What the hand holds on a wax mill's crank, for hours at a time, about 30 turns a minute.
- It must spin freely on a fixed steel spindle. From the crank's face, the spindle has a 14 mm shank for 82 mm, then a 19 mm head 11 mm long.
- The head keeps the grip on, and the hand mustn't feel it.
- The grip goes onto the spindle from the threaded end before that is screwed into the crank.
- Comfortable for a full hand, wet or waxy, and not cold in an unheated shed.
- Pull in a jam: 250 N across the spindle.
- Scalded at up to 70 °C with soapy water.
- 1,000 a year; a small mould is affordable.

Bakelite stands scalding, feels warmer than metal and moulds to a finished surface. The grip is 95 mm long, for a full hand, and swells from 21 mm at the crank to 28 mm at the belly, then narrows to 27 mm. Both halves taper away from the belly, so the mould can part there and open along the axis.

One stepped core pin forms the bore and draws out at the outer end. The bore starts at 14.3 mm, 0.3 over the shank, and widens to 15.9 mm, which serves as draft. At 81 mm it steps to 19.3 mm for the head, so the shoulder is caught by the head with 1 mm of end play in all. The head lies about 2.5 mm inside the end, away from the palm, and the rim there has a 3 mm radius. The wall is about 3.4 mm at the narrow end.

The part in OpenSCAD (millimetres):

```openscad
// Grip.

$fn = 96;

GRIP_L = 95;
GRIP_BELLY = 50;
GRIP_ROOT_D = 21;
GRIP_D = 28;
GRIP_END_D = 27;
GRIP_R = 3;
SPINDLE_D = 14;
SPINDLE_L = 82;
HEAD_D = 19;
GRIP_PLAY = 0.3;

seat = (SPINDLE_D + GRIP_PLAY) / 2;
head = (HEAD_D + GRIP_PLAY) / 2;
shoulder = SPINDLE_L - 1;

// arc that leaves the belly along (-0.015, -1) and ends at the root
taper = (GRIP_D - GRIP_ROOT_D) / 2;
lean = atan(0.015);
half_sweep = atan2(taper, GRIP_BELLY) - lean;
arc_r = norm([taper, GRIP_BELLY]) / 2 / sin(half_sweep);
arc_centre = [GRIP_D / 2 - arc_r * cos(lean), GRIP_BELLY + arc_r * sin(lean)];

// fillet between the end face and the side, which leans by end_lean
end_lean = atan2((GRIP_D - GRIP_END_D) / 2, GRIP_L - GRIP_BELLY);
fillet_centre = [
    GRIP_END_D / 2 - GRIP_R * (1 - sin(end_lean)) / cos(end_lean),
    GRIP_L - GRIP_R
];

// points of an arc from angle a0 to angle a1, both ends included
function arc(centre, r, a0, a1, steps) = [
    for (i = [0 : steps])
        let (a = a0 + (a1 - a0) * i / steps)
        centre + r * [cos(a), sin(a)]
];

module grip() {
    rotate_extrude()
        polygon(concat(
            arc(arc_centre, arc_r, -lean, -lean - 2 * half_sweep, 24),
            [
                [seat, 0],
                [seat + 0.8, shoulder],
                [head, shoulder],
                [head + 0.15, GRIP_L]
            ],
            arc(fillet_centre, GRIP_R, 90, end_lean, 24)
        ));
}

grip();
```
